One jaw of a log grapple swings on two short pins, each running in a bearing housing fixed in a side plate of the head. We need that housing. Positions are measured inward from the plate's outer face.

- Side plate: 16 mm thick, its end rounded at 33 mm about the pin's axis. It can be cut to suit.
- Outside, the jaw's tine has its face 3 mm away. A 2 mm thrust shim goes between, with about 0.3 mm of play.
- Inside, a lever of the same jaw begins at 45 mm and must not rub.
- Bearings: two bronze bushes, 34 mm outside and 20 mm long, pressed in for a 30 mm pin. Each has an oil hole at mid-length, and a groove that passes grease on.
- One M8 x 1 grease nipple, with 5.5 mm of thread, must feed both.
- Load across the axis: 55 kN in a normal grip, 100 kN in a jam.
- 400 a year.

Most of the length is set by the gaps: 0.7 mm proud outside leaves room for shim and play, and stopping at 42 mm inside clears the lever by 3 mm. That gives 42.7 mm, which takes both 20 mm bushes with 2.7 mm between them for grease. In a jam they bear 100,000 / (2 x 20 x 30) = 83 MPa.

It is turned from S355, which welds readily into the side plate. The outside is 48 mm, so the wall round the 34 mm seat is 7 mm. That holds the nipple's 5.5 mm of thread without it reaching the bush, and leaves about 9 mm of plate round the boss. The nipple's hole is 10 mm from the inner end, straight over the inner bush's oil hole, and the groove carries grease on to the outer one. Chamfers of 0.8 mm lead the bushes in. The seat is reamed after welding, in line with its partner.

The part in CadQuery (millimetres):

```python
"""Short boss.

z = 0 is the inner end, 42 mm inward from the side plate's outer face, and z runs outward; x points down.
NARROW_Y and EAR_Y are measured from the grapple's middle to the inner faces of the tine and of the lever, here called the ear.
"""

import cadquery as cq

THICK = 16
LEAD_IN = 0.8  # chamfer at both ends, on the bush seat and on the outside
NARROW_Y = 155
EAR_Y = 91
BOSS_D, BOSS_Y = 48, EAR_Y + THICK + 3  # the inner end stands clear of the ear; the outer end takes the thrust
SHIM_T = 2
SHIM_PLAY = 0.3
SHORT_BOSS = NARROW_Y - SHIM_T - SHIM_PLAY - BOSS_Y
BUSH_D = 34
SHORT_BUSH_L = 20
BOSS_NIPPLE = SHORT_BUSH_L / 2  # underneath, on the inner bush's oil hole, whose groove leads on to the outer bush
NIPPLE_D = 8

sleeve = (
    cq.Workplane("XY")
    .circle(BOSS_D / 2)
    .circle(BUSH_D / 2)
    .extrude(SHORT_BOSS)
    .edges("%CIRCLE")
    .chamfer(LEAD_IN)
)

nipple_hole = (
    cq.Workplane("YZ", origin=(0, 0, BOSS_NIPPLE))
    .circle(NIPPLE_D / 2)
    .extrude(BOSS_D)
)

result = sleeve.cut(nipple_hole)
```
